The rotor of a spraying drone's motor turns on this shaft. Each aircraft has four, so plan for 1,200 a year.

All depths are measured down from the top face of the rotor bell, an aluminium part with a 12.00 mm bore, 7.5 mm deep. The shaft is fixed in that bore. Below sit two 12 x 28 x 8 mm ball bearings, at 9 to 17 mm and at 28 to 36 mm, with spacers that fill the gaps between bell and inner rings. A washer of 15 x 1 mm, held by an M5 screw, must clamp the lower inner ring from below. On top of the bell lies the propeller hub, which has a recess 18.05 mm wide and 3 mm deep and must be centred by the shaft.

Lift pulls upward with up to 400 N. Torque goes from bell to hub by other screws. The bell can run 80 K warmer than at assembly, and spray reaches the shaft.

Lift has to pass from the bell through the shaft to the washer under the lower bearing. I therefore give the shaft a head, 18 mm across and 2.5 mm high, that lies on the bell and cannot be pulled through it. The same head fits the hub's recess and centres the hub.

Below it, a 12.06 mm seat is pressed into the bell. Aluminium grows more than steel, but 80 K loosens the fit by only about 6 µm of its 60. The journal for both bearings is 12.006 mm, a light press. Head, seat and journal are turned in one chucking, so the propeller runs true to the bearings.

The shaft ends 35.8 mm down, 0.2 mm short of the lower ring's face, so that the washer clamps the ring and not the shaft. The end is tapped M5, 12 mm deep. Stainless 303 turns freely and stands the wet.

The part in CadQuery (millimetres):

```python
"""Motor shaft. Its head takes the rotor's lift and centres the hub.
z runs upward, and the bell's top face, from which the depths are measured, lies at z = 65."""

import math
import cadquery as cq

BASE_TOP = 56
BEARING_BORE = 12
BEARING_W = 8
BEARING_Z = (29, BASE_TOP - BEARING_W)
BELL_TOP = 65
SHAFT_HEAD_D, SHAFT_HEAD_T = 18, 2.5
PITCH = {3: 0.5, 4: 0.7, 5: 0.8, 6: 1, 8: 1.25, 12: 1.5, 16: 2}


def tan(angle):
    return math.tan(math.radians(angle))


def turned(points):
    """The half section (r, z), revolved about z."""
    return cq.Workplane("XZ").polyline(points).close().revolve(360, (0, 0), (0, 1))


def tap(d, depth):
    """A blind thread down -z from the origin, with the tap drill's run-out and point."""
    core, floor = (d - PITCH[d]) / 2, depth + 3 * PITCH[d]
    return turned([(0, 1), (d / 2, 1), (d / 2, -depth), (core, -depth), (core, -floor), (0, -floor - core / tan(70))])


BELL_ROOF = 57.5
SHAFT_END = BEARING_Z[0] + 0.2


def shaft_profile():
    """From its lower end up: the two bearings' journal, the bell's press seat, the head."""
    r, seat = (BEARING_BORE + 0.006) / 2, (BEARING_BORE + 0.06) / 2  # k5, and the bell's grip
    return [(r - 0.5, SHAFT_END), (r, SHAFT_END + 0.5), (r, BELL_ROOF - 0.5), (seat, BELL_ROOF), (seat, BELL_TOP), (SHAFT_HEAD_D / 2, BELL_TOP),
            (SHAFT_HEAD_D / 2, BELL_TOP + SHAFT_HEAD_T)]


shaft = turned([(0, SHAFT_END), *shaft_profile(), (0, BELL_TOP + SHAFT_HEAD_T)])
result = shaft.cut(tap(5, 12).rotate((0, 0, 0), (1, 0, 0), 180).translate((0, 0, SHAFT_END)))
```
